- Job: a fixed journal for one of the two bearings on which a robot's leg turns about a vertical axis.
- Bearing: bore 8 mm, width 5 mm, inner ring 10.6 mm outside. Its near face lies 3 mm from the body plate.
- Body plate: 2.5 mm thick, with a 6 H7 hole on the axis, reachable from the far side.
- The leg, with bearing and stub already in it, slides in sideways between two such plates. Nothing may stand past the plate's inner face while it does.
- The stub must not turn when it is fastened. Only the 3 mm gap is open to a tool.
- Load: up to 380 N across the axis at the bearing's middle.
- Dry indoor use; 60 a year.

The leg has to slide in, so the stub ends in a flat foot and a screw comes from outside. A shoulder screw does the centring: its 6 mm shoulder passes through the plate into a 2 mm deep seat in the stub, and its M5 thread pulls the foot flat.

The bearing's middle is 5.5 mm from the plate, so 380 N tips the foot with 2.1 N m. At the foot's 4.7 mm radius, about 450 N of screw tension holds that, which is little for an M5.

I turn it from 10 mm hexagon bar in 303 stainless, which cuts cleanly. The hexagon stays on for 2.4 mm as the grip for a thin spanner. Above it a 9.8 mm collar, 0.6 mm high, touches only the inner ring. The journal is 8.008 mm for a light press fit, with a 0.3 mm lead-in.

The model, in build123d:

```python
"""Hip stub. Stands flat on a body plate at z = 0, so that a leg slides in between the plates."""

from build123d import *

LEAD_IN = 0.3
BLOCK_Y = (21.5, 28.5)  # inner and outer face of the leg's block that holds the bearing, from midway between the body plates
HIP_BEARING = (8, 16, 5, 10.6)  # 688, shielded: bore, outside, width, inner ring
STUB_D, STUB_COLLAR_D, STUB_SEAT, STUB_SEAT_L = 8.008, 9.8, 6, 2  # journal m5; the seat is H7 in stub and plate
STUB_AF, STUB_HEXAGON = 10, 2.4  # for a thin spanner between block and plate
GAP = 63
UP = (Align.CENTER, Align.CENTER, Align.MIN)
DOWN = (Align.CENTER, Align.CENTER, Align.MAX)
STUB_COLLAR = GAP / 2 - BLOCK_Y[1]


def facing(point, way):
    return Plane(point, z_dir=way).location


with BuildPart() as stub:
    with BuildSketch():
        RegularPolygon(STUB_AF / 2, 6, major_radius=False)
    extrude(amount=STUB_HEXAGON)
    Cone(STUB_AF / 2 - LEAD_IN, STUB_AF / 2 - LEAD_IN + STUB_HEXAGON, STUB_HEXAGON, align=UP, mode=Mode.INTERSECT)
    with Locations((0, 0, STUB_COLLAR)):
        Cylinder(STUB_COLLAR_D / 2, STUB_COLLAR - STUB_HEXAGON, align=DOWN)
        Cylinder(STUB_D / 2, HIP_BEARING[2], align=UP)
    chamfer(stub.edges().sort_by(Axis.Z)[-1], LEAD_IN)
    with Locations(facing((0, 0, 0), (0, 0, -1))):
        CounterBoreHole(5 / 2, STUB_SEAT / 2, STUB_SEAT_L)

result = stub.part
```
